This piece joins the thigh side of a prosthetic leg to its knee shaft. 300 a year. Datum: knee axis; x across, y forward, z up; mm.

- Shaft: 16 diameter along x, fixed here, with a flat facing rearward.
- Alignment pyramid: seat at z 37, y 11; spigot 16 × 13, tapped M8; 3 mm dowel at y -1.
- Damper pin: 6 diameter at y -29, z 4, through a rod eye 13 across with an 8.8 long journal. Push 9.5 kN.
- Shin ears: radius 26, inner faces at x ±17.1. PTFE washers 28 × 2 run between.
- Ring magnet 37 × 31 × 3, flush at x -16.
- Straight: rests on a bumper at y 35, z -20, with 4.8 kN.
- Bent 125°: lands on pads at x ±21, 31 from the axis, in a plane through the axis 62° below rearward horizontal.
- In front, stay within radius 52.5 at x 0 and 41.8 at x ±29.
- Outdoor use.

The pin decides the material. Half of 9.5 kN bears on the left lug over 3.5 × 6 mm, which is 226 MPa, so I mill the head from 7075-T6. Bare, that alloy pits in the wet, so the head is anodised.

The outside is cut from a ball of radius 43.5, 58 mm wide, which keeps inside the sweep. The hub is 32 mm wide. Each thrust washer is pushed 1 mm into it and stands 1 mm proud, leaving 0.1 mm to the ear. Beside the hub, recesses of radius 27.5 clear the ears by 1.5 mm.

A 9 mm slot takes the rod eye between two 5 mm lugs, which blend into the hub with a 5 mm radius. The left lug keeps a 1 mm web, against which an M3 screw draws the pin.

The underside is flat at z -20 for the bumper. The cheeks' rear faces lean back 27°, so that they land flat on the pads at 125°. The M8 bolt's well breaks into the shaft bore, so the bolt goes in before the shaft.

The part in build123d (millimetres):

```python
"""Knee head."""

from math import acos, atan2, cos, degrees, hypot, radians, sin, sqrt, tan
from build123d import *

KNEE_Y, KNEE_Z = -11, 460                       # knee axis in the whole leg, as are HEAD_TOP_Z and DOWEL_Y; this part's origin lies on the axis
CRANK_Y, CRANK_Z = -29, 4                       # upper damper pin, from the knee axis
HEAD_TOP_Z = 497
LEAD_IN = 0.5
BREAK = 0.3
SPIGOT_D = 16
SPIGOT_L = 13
DOWEL_D, DOWEL_L, DOWEL_Y, DOWEL_OUT = 3, 8, -12, 2.5           # clocks the knee pyramid
BALL_R, BALL_Y, BALL_Z = 43.5, 8, -1            # the head is cut from a ball
HEAD_HALF, HUB_HALF, LUG_HALF = 29, 16, 9.5
HEAD_TOP, HUB_R, RELIEF_R, RECESS_R, LUG_R, LUG_BLEND = HEAD_TOP_Z - KNEE_Z, 20, 21, 27.5, 6.5, 5
CHEEK_ANGLE = 27                                # the cheeks' rear faces, from upright
SLOT_W, SLOT_FLOOR_Y, SLOT_TOP, SLOT_R = 9, -20.5, 16, 3.5
SHAFT_D = 16
BOLT_SEAT_Z, BOLT_ROOM_D = 16, 14
MAGNET_D, MAGNET_BORE, MAGNET_T, GLUE_GAP = 37, 31, 3, 0.15
UPPER_PIN_D = 6
LUG_WEB = 1
WASHER_D = 28
WASHER_SINK = 1
WASHER_GRIP = 0.1


def outline(points, plane=Plane.XY):
    """A face through (u, v) points. A third value is the radius of the arc that ends there, positive if it turns left."""
    edges = []
    for a, b in zip([points[-1], *points], points):
        p, q = Vector(*a[:2]), Vector(*b[:2])
        if len(b) > 2:
            rise = b[2] - (1 if b[2] > 0 else -1) * sqrt(max(b[2] ** 2 - (q - p).length ** 2 / 4, 0))
            edges.append(Edge.make_three_point_arc(p, (p + q) / 2 + (q - p).normalized().cross(Vector(0, 0, 1)) * rise, q))
        elif (q - p).length > 1e-6:
            edges.append(Edge.make_line(p, q))
    return plane * Face(Wire(edges))


def half_section(points):
    """The (radius, z) section of a turned piece."""
    return outline(points, Plane.XZ)


def side_view(points, x=0.0):
    """An outline in (y, z) on the plane at x."""
    return outline(points, Plane.YZ.offset(x))


def polar(centre, radius, angle):
    return centre[0] + radius * cos(radians(angle)), centre[1] + radius * sin(radians(angle))


def tangent(a, ra, b, rb):
    """The angle at which a line touches two circles, going anticlockwise round both from a to b."""
    return degrees(atan2(b[1] - a[1], b[0] - a[0]) - acos((ra - rb) / hypot(b[0] - a[0], b[1] - a[1])))


def peg(d, start, end):
    """A round bar between two points."""
    way = Vector(end) - Vector(start)
    return Solid.make_cylinder(d / 2, way.length, Plane(start, z_dir=way))


def drilled(d, at, way, depth, tap_d=None, tap_depth=0.0):
    """A blind hole with the drill's point; its tapped length is drawn at the thread's major diameter."""
    mouth = [(tap_d / 2, 0), (tap_d / 2, tap_depth), (d / 2, tap_depth)] if tap_d else [(d / 2, 0)]
    section = half_section([(0, 0), *mouth, (d / 2, depth), (0, depth + d / 2 / tan(radians(59)))])
    return Plane(at, z_dir=way) * Solid.revolve(section, 360, Axis.Z)


def ring(d, bore, z, width):
    """A plain ring about the z axis, with its middle at z."""
    return Solid.revolve(half_section([(bore / 2, z - width / 2), (d / 2, z - width / 2), (d / 2, z + width / 2), (bore / 2, z + width / 2)]), 360, Axis.Z)


def lead_in(d, at, way, size=LEAD_IN):
    """The chamfer at the mouth of a bore."""
    return Plane(at, z_dir=way) * Solid.revolve(half_section([(0, 0), (d / 2 + size, 0), (d / 2 - size, 2 * size), (0, 2 * size)]), 360, Axis.Z)


def rounded_box(half, v0, v1, r):
    """The outline of a rectangle with round corners, centred on u = 0."""
    return [(half - r, v0), (half, v0 + r, r), (half, v1 - r), (half - r, v1, r), (r - half, v1), (-half, v1 - r, r), (-half, v0 + r), (r - half, v0, r)]


def front_view(points, y=0.0):
    """An outline in (x, z) on the plane at y."""
    return outline(points, Plane.XZ.offset(-y))


FAR = 60
UNDER = tangent((CRANK_Y, CRANK_Z), LUG_R, (0, 0), HUB_R)
HEAD_UNDERSIDE = [(CRANK_Y - LUG_R, CRANK_Z), (*polar((CRANK_Y, CRANK_Z), LUG_R, UNDER), LUG_R), polar((0, 0), HUB_R, UNDER), (0, -HUB_R, HUB_R), (FAR, -HUB_R)]
CHEEK = 90 + CHEEK_ANGLE
RECESS_WALL = [(RECESS_R, -FAR / 2), (RECESS_R, 0), (*polar((0, 0), RECESS_R, CHEEK), RECESS_R), polar((0, 0), FAR, CHEEK)]
RELIEF_CORNER = LUG_BLEND + 1.5
_swing = degrees(atan2(RELIEF_CORNER, sqrt((RELIEF_R + RELIEF_CORNER) ** 2 - RELIEF_CORNER ** 2)))
RELIEF_WALL = [(-RELIEF_R, -FAR / 2), (-RELIEF_R, 0), (*polar((0, 0), RELIEF_R, CHEEK + _swing), -RELIEF_R),
               (*polar((0, 0), (RELIEF_R + RELIEF_CORNER) * cos(radians(_swing)), CHEEK), RELIEF_CORNER), polar((0, 0), FAR, CHEEK)]
SLOT = rounded_box(SLOT_W / 2, -FAR / 2, SLOT_TOP, SLOT_R)
BALL_EDGE = sqrt(BALL_R ** 2 - HEAD_HALF ** 2)
UPPER_PIN_END = LUG_WEB - LUG_HALF
PIN_HOLES = [(3.4, -LUG_HALF), (UPPER_PIN_D - 0.2, UPPER_PIN_END), (UPPER_PIN_D, UPPER_PIN_END + LEAD_IN)]


def lug_relief():
    """The room beside the lug, whose floor blends into the hub and the cheek."""
    with BuildPart() as p:
        extrude(side_view([*RELIEF_WALL, (-FAR, FAR), (-FAR, -FAR / 2)], LUG_HALF), HEAD_HALF, dir=(1, 0, 0))
        fillet([e for e in p.faces().sort_by(Axis.X)[0].edges() if -FAR / 2 + 1 < e.center().Z < FAR - 6 and e.center().Y > 1 - FAR], LUG_BLEND)
    return p.part


relief = lug_relief()
with BuildPart() as p:
    revolve(outline([(-HEAD_HALF, 0), (HEAD_HALF, 0), (HEAD_HALF, BALL_EDGE), (-HEAD_HALF, BALL_EDGE, BALL_R)], Plane((0, BALL_Y, BALL_Z), (1, 0, 0), (0, 1, 0))), Axis((0, BALL_Y, BALL_Z), (1, 0, 0)))
    extrude(side_view([*HEAD_UNDERSIDE, (FAR, HEAD_TOP), (CRANK_Y - LUG_R, HEAD_TOP)]), FAR, both=True, mode=Mode.INTERSECT)
    for side in (1, -1):
        extrude(side_view([*RECESS_WALL, (-FAR, FAR), (-FAR, -FAR / 2)], side * HUB_HALF), FAR, dir=(side, 0, 0), mode=Mode.SUBTRACT)
    add([relief, relief.mirror(Plane.YZ)], mode=Mode.SUBTRACT)
    extrude(front_view(SLOT, SLOT_FLOOR_Y), FAR, dir=(0, -1, 0), mode=Mode.SUBTRACT)
    # main shaft and its set screw, upper damper pin, seats of the thrust washers, magnet groove
    add([peg(SHAFT_D, (-FAR, 0, 0), (FAR, 0, 0)), peg(5, (0, 0, 0), (0, SLOT_FLOOR_Y, 0))], mode=Mode.SUBTRACT)
    add([*(peg(d, (x, CRANK_Y, CRANK_Z), (LUG_HALF, CRANK_Y, CRANK_Z)) for d, x in PIN_HOLES), lead_in(UPPER_PIN_D, (LUG_HALF, CRANK_Y, CRANK_Z), (-1, 0, 0), BREAK)], mode=Mode.SUBTRACT)
    for side in (1, -1):
        seat = (side * (HUB_HALF - WASHER_SINK), 0, 0)
        add([peg(WASHER_D - WASHER_GRIP, seat, (side * HUB_HALF, 0, 0)), lead_in(SHAFT_D, seat, (-side, 0, 0))], mode=Mode.SUBTRACT)
    add(Plane.YZ * ring(MAGNET_D + 2 * GLUE_GAP, MAGNET_BORE - 2 * GLUE_GAP, MAGNET_T / 2 - HUB_HALF, MAGNET_T), mode=Mode.SUBTRACT)
    # the pyramid's seat, dowel and bolt
    with Locations((0, -KNEE_Y, HEAD_TOP)):
        Hole(SPIGOT_D / 2, SPIGOT_L + LEAD_IN)
    add([lead_in(SPIGOT_D, (0, -KNEE_Y, HEAD_TOP), (0, 0, -1)), drilled(DOWEL_D, (0, DOWEL_Y - KNEE_Y, HEAD_TOP), (0, 0, -1), DOWEL_L - DOWEL_OUT + 1)], mode=Mode.SUBTRACT)
    with Locations(Plane((0, -KNEE_Y, -HUB_R), z_dir=(0, 0, -1))):
        CounterBoreHole(4.5, BOLT_ROOM_D / 2, BOLT_SEAT_Z + HUB_R, HEAD_TOP + HUB_R)

result = p.part
```
